This skin is the underside of a drone's tailplane, which spans 940 mm between two fins with a constant 200 mm chord and a symmetric section 12% thick. From the centreline and the leading edge, two elevators hinge 126 mm back and reach 430 mm out on each side, and two servo housings, 68 x 39 mm, come through and stand 1 to 3 mm proud, centred 247 mm out and 87.5 mm back. It meets the upper skin at the chord plane and is backed by ribs and foam strips. Full elevator at 120 km/h puts about 130 N on the whole tailplane; sun, rain and petrol reach it, and 50 are needed a year.

At about 12 mm deep and 940 mm long, the shape comes easily off a vacuum former, which is the cheapest tool for 50 a year. I choose ASA, 1 mm thick, for its resistance to sunlight, and paint it against petrol.

One cut-out serves both elevators. It is 862 mm wide, 1 mm clear at each end, and begins 6 mm ahead of the hinge. What remains is a band 120 mm deep with a full-chord piece at each end, 39 mm wide, to meet the fins.

The two servo windows are 0.15 mm larger than their housings all round, for adhesive. They leave a bridge of about 13 mm to the elevators' cut-out, the narrowest place in the skin. The cut-out's corners have a 3.2 mm radius, and each end stops 0.2 mm short of the seam, to leave a gap to the fin.

The model, in build123d:

```python
"""Lower tail skin. x = 0 is the centreline and z = 0 the chord plane; y runs forward, and the leading edge is at y = -985."""

from functools import cache
from build123d import *

GLUE = 0.15  # bond line
SEAM = 0.2  # half the gap at a take-apart seam
PARTING = GLUE / 2  # half the bond line between an upper and a lower shell
TIP_X, KINK_X = 1981, 920
ROOT_LEAD, ROOT_TRAIL = 102, -204
TIP_LEAD, TIP_TRAIL = 50, -102
FOIL_ALONG = (0, 0.002, 0.25, 0.62, 1)  # poles of a section, as shares of its chord
WING_FOIL = {1: (0, 0.07, 0.145, 0.075, 0), -1: (0, 0.06, 0.093, 0.033, 0)}  # cambered, 15% thick
TAIL_FOIL = {1: (0, 0.055, 0.095, 0.05, 0), -1: (0, 0.055, 0.095, 0.05, 0)}  # symmetric, 12% thick
FOIL_INWARD = ((0.8, 0.85), (0.8, 0.3), (0.8, 1.5), (0, 1), (0, 0.85))  # how each pole moves aft and in for a wall of 1
SKIN = 1
HINGE_GAP, END_GAP = 6, 1
TAIL_LEAD, TAIL_TRAIL, TAIL_SEAM_X = -985, -1185, 470
ELEVATOR_Y, ELEVATOR_X = -1111, (2.5, 430)
ELEVATOR_LINK_X = 225
LINK_LENGTH = 44
ARM_LENGTH = 24
BAY_X = (-12, 56)
BAY_Y = (-25, 14)
ADD = Mode.ADD
CUT = Mode.SUBTRACT
X, Y, Z = Vector(1, 0, 0), Vector(0, 1, 0), Vector(0, 0, 1)
FAR = 300


def pad(x, y, z, radius=0, at=Plane.XY, mode=ADD):
    """A rectangle from x to x and y to y, extruded from z to z."""
    with BuildSketch(at.offset(z[0])) as sketch:
        with Locations((sum(x) / 2, sum(y) / 2)):
            size = abs(x[1] - x[0]), abs(y[1] - y[0])
            RectangleRounded(*size, radius) if radius else Rectangle(*size)
    extrude(sketch.sketch, z[1] - z[0], dir=at.z_dir, mode=mode)


def rounded(corners):
    """A face in the xy plane through corners (x, y, radius)."""
    face = Face(Wire.make_polygon([c[:2] for c in corners]))
    for x, y, radius in corners:
        if radius:
            face = face.fillet_2d(radius, [face.vertices().sort_by_distance((x, y, 0))[0]])
    return face if face.normal_at().Z > 0 else -face


def whole(half):
    """The corners of a right half, and their mirror images."""
    return [*half, *((-x, y, radius) for x, y, radius in reversed(half))]


def column(corners, grow=0, z=(-FAR, FAR)):
    """An upright prism on an outline that is grown all round."""
    rim = rounded(corners).outer_wire()
    return Solid.extrude(Face(rim.offset_2d(grow, Kind.INTERSECTION) if grow else rim).translate((0, 0, z[0])), Z * (z[1] - z[0]))


def oblong(centre, size, radius):
    return [(centre[0] + a * size[0] / 2, centre[1] + b * size[1] / 2, radius) for a, b in ((1, 1), (1, -1), (-1, -1), (-1, 1))]


def curve(poles):
    return Edge.make_line(*poles) if len(poles) == 2 else Edge.make_bezier(*poles)


def face_of(section):
    return Face(Wire([curve(side) for side in section]))


def lofted(*spans):
    """A solid through sections, each a closed chain of curves. Two sections in a span are joined straight; more are the poles of a smooth run."""
    faces = [face_of(spans[0][0]), face_of(spans[-1][-1])]
    for sections in spans:
        for net in zip(*sections):
            if all(abs(p.Z - net[0][0].Z) < 1e-9 for row in net for p in row):
                faces.append(face_of([net[0], [row[-1] for row in net], net[-1], [row[0] for row in net]]))
            else:
                faces.append(Face.make_bezier_surface([list(row) for row in net]))
    return Solid(Shell(faces))


def wing_edges(x):
    """Leading and trailing edge at x."""
    share = max(x - KINK_X, 0) / (TIP_X - KINK_X)
    return ROOT_LEAD + (TIP_LEAD - ROOT_LEAD) * share, ROOT_TRAIL + (TIP_TRAIL - ROOT_TRAIL) * share


def foil(x, side, wall=0, edges=None, shape=WING_FOIL, nose=0, tail=0, depth=1, blunt=0):
    """The upper (1) or lower (-1) curve of a section, a wall inside the skin."""
    lead, trail = edges or wing_edges(x)
    chord, drawn, lift = lead - trail, (nose, nose, 0, 0, tail), (0, 0, 0, 0, blunt)
    return [Vector(x, lead - along * chord + out - wall * aft, side * (high * chord * depth + up - wall * inward))
            for along, high, (aft, inward), out, up in zip(FOIL_ALONG, shape[side], FOIL_INWARD, drawn, lift)]


def half_section(poles):
    return [poles, [poles[-1], poles[0]]]


TAIL = dict(edges=(TAIL_LEAD, TAIL_TRAIL), shape=TAIL_FOIL)


@cache
def tailplane_body(wall=0):
    end = TAIL_SEAM_X - SEAM + (1 if wall else 0)
    return lofted([half_section(foil(x, 1, wall, **TAIL)) for x in (-end, end)])


class Link:
    """A surface's hinge point in the pushrod's plane, the way along the hinge to the servo's case, the way forward to the servo, and the way both arms point."""

    def __init__(self, hinge, axis, forward, out, horn_side=1):
        self.hinge, self.axis, self.forward, self.out = hinge, axis, forward, out
        self.heads = -axis, -axis * horn_side  # the sides that its two screws come from
        self.servo = hinge + forward * LINK_LENGTH
        self.pins = self.servo + out * ARM_LENGTH, hinge + out * ARM_LENGTH

    def mirrored(self):
        return Link(*(Vector(-v.X, v.Y, v.Z) for v in (self.hinge, self.axis, self.forward, self.out)))

    def at(self, along, ahead, out):
        return self.servo + self.axis * along + self.forward * ahead + self.out * out

    def plane(self):
        return Plane(self.servo, x_dir=self.axis, z_dir=self.axis.cross(self.forward))

    def pad(self, x, y, out, radius=0, mode=ADD):
        way = self.plane().z_dir.dot(self.out)
        pad(x, y, sorted(way * v for v in out), radius, self.plane(), mode)


ELEVATOR_LINK = Link(Vector(ELEVATOR_LINK_X, ELEVATOR_Y, 0), X, Y, -Z)


def bay_window(link):
    """Corners of the skin's opening round a servo bay."""
    corners = oblong((sum(BAY_X) / 2, sum(BAY_Y) / 2), (BAY_X[1] - BAY_X[0] + 2 * GLUE, BAY_Y[1] - BAY_Y[0] + 2 * GLUE), 3 + GLUE)
    return [(link.at(x, y, 0).X, link.at(x, y, 0).Y, radius) for x, y, radius in corners]


ELEVATOR_CUTOUT = whole(((ELEVATOR_X[1] + END_GAP, ELEVATOR_Y + HINGE_GAP, 3.2), (ELEVATOR_X[1] + END_GAP, TAIL_TRAIL - 15, 0)))


def half_shell(outside, room):
    add(outside)
    add(room, mode=CUT)
    pad((-2 * TIP_X, 2 * TIP_X), (-TIP_X, TIP_X), (-PARTING, PARTING), mode=CUT)


@cache
def make_upper_tail_skin():
    with BuildPart() as skin:
        half_shell(tailplane_body(), tailplane_body(SKIN))
        add(column(ELEVATOR_CUTOUT), mode=CUT)
    return skin.part


with BuildPart() as skin:
    add(make_upper_tail_skin())
    mirror(about=Plane.XY, mode=Mode.REPLACE)
    for link in (ELEVATOR_LINK, ELEVATOR_LINK.mirrored()):
        add(column(bay_window(link)), mode=CUT)

result = skin.part
```
